Each roller of a gravity conveyor turns on one of these, which stands still in 6.8 mm holes in two 2.7 mm webs, inner faces 406.4 mm apart. The roller's two bearings have inner races of 6.5 mm bore and 12.5 mm length, whose outer ends lie 1 mm inside the webs. A spring of 7.2 mm bore, 30 mm long as fitted, sits between one race and a loose washer (6.6 mm bore, 1.6 mm thick), and pushes the axle lengthwise. By hand it must slide clear of one web to release the roller, and afterwards return to stand out equally at both ends. Each bearing loads it with 145 N, 10.6 mm from the web's middle. With 160,000 needed a year, it has to cost almost nothing.

At this number I want wire that is straightened, cut, chamfered and plated, with no turned shoulders. Soft C10C lets the stops be pinched up from the wire itself. A diameter of 6.35 mm slides in the races and gives 145 × 10.6 / 25.1 mm³ = 61 MPa, or about 75 MPa where the stakes thin it.

The length is 431.8 mm, so each end stands 12.7 mm past the web's inner face. A push of 13 mm clears the hole, the last 3 mm of it through a pin.

Two pairs of ears, 8.6 mm across and 4 mm long, are staked after plating. They are too wide for the washer and the races. The washer rests against one pair, 57.8 mm from its end. The other pair, 26.2 mm from the opposite end, meets the inner end of the far race and stops the spring's push where both ends stand out equally. The washer and spring go on over the plain end beside them.

The part in FreeCAD (millimetres):

```python
"""Axle."""

import FreeCAD as App
import Part
from FreeCAD import Vector

BETWEEN = 406.4
AXLE_D, AXLE_L, END_CHAMFER = 6.35, 431.8, 0.8
END_PLAY = 1  # inner race to web
RACE_L = 12.5
STAKE_L, STAKE_T, STAKE_SPAN = 4, 1.6, 8.6
WASHER_T = 1.6
SPRING_FITTED = 30
RACE_X = BETWEEN / 2 - END_PLAY
SPRING_X = RACE_L - RACE_X
WASHER_X = SPRING_X + SPRING_FITTED
STAKE_X = [WASHER_X + WASHER_T + STAKE_L / 2, RACE_X - RACE_L - STAKE_L / 2]
staked = True

axle = Part.makeCylinder(AXLE_D / 2, AXLE_L, Vector(0, 0, -AXLE_L / 2))
axle = axle.makeChamfer(END_CHAMFER, [e for e in axle.Edges if isinstance(e.Curve, Part.Circle)])
if staked:  # two pairs of ears pinched up from the wire
    ears = []
    notches = []
    for x in STAKE_X:
        z = x - STAKE_L / 2
        ears.append(Part.makeBox(STAKE_SPAN, STAKE_T, STAKE_L, Vector(-STAKE_SPAN / 2, -STAKE_T / 2, z)))
        for cx in (-AXLE_D / 2, AXLE_D / 2):
            for cy in (-STAKE_T, STAKE_T):
                corner = Vector(cx - STAKE_T / 2, cy - STAKE_T / 2, z)
                notches.append(Part.makeBox(STAKE_T, STAKE_T, STAKE_L, corner))
    axle = axle.fuse(ears).removeSplitter()
    axle = axle.cut(notches).removeSplitter()

result = axle
Part.show(result)
```
